- Three of these hold a valve panel off a steel band at the back of a wearable brace.
- Panel and band are parallel. The valves on the panel's near side stand 59 mm tall and must not touch the band.
- Each end takes one M5 screw on the axis. Screws reach up to 13 mm in from the panel end and up to 12 mm from the band end.
- The loaded panel weighs about 3 kg and is carried by a walking person.
- Six a year.

The tallest valve sets the length: 59 mm plus 5 mm of clearance makes 64 mm.

A round bar of 6061-T6, 12 mm in diameter, is faced, chamfered and tapped at both ends on the lathe. If one post carried the whole panel, 30 N at 64 mm would bend it with 1.9 N·m. That is about 11 MPa, so there is ample margin for jolts, and steel would only add mass.

Each M5 thread is 14 mm deep, 1 mm more than the longest screw reaches, with the drilled hole deeper still, so no screw bottoms before it clamps. The ends are alike, so the post goes in either way round. Chamfers of 0.5 mm keep burrs off the seats.

The model, in CadQuery:

```python
"""Post."""

import cadquery as cq

PITCH = {3: 0.5, 4: 0.7, 5: 0.8, 6: 1}
POST_D, POST_L, POST_TAP = 12, 64, 14


def tap(body, face, d, depth):
    """A blind thread, with the drilled hole three pitches deeper."""
    return (
        body.faces(face)
        .workplane(origin=(0, 0, 0))
        .cboreHole(d - PITCH[d], d, depth, depth + 3 * PITCH[d])
    )


part = (
    cq.Workplane("XY")
    .circle(POST_D / 2)
    .extrude(POST_L)
    .faces("<Z or >Z")
    .edges()
    .chamfer(0.5)
)
part = tap(part, "<Z", 5, POST_TAP)
part = tap(part, ">Z", 5, POST_TAP)

result = part
```
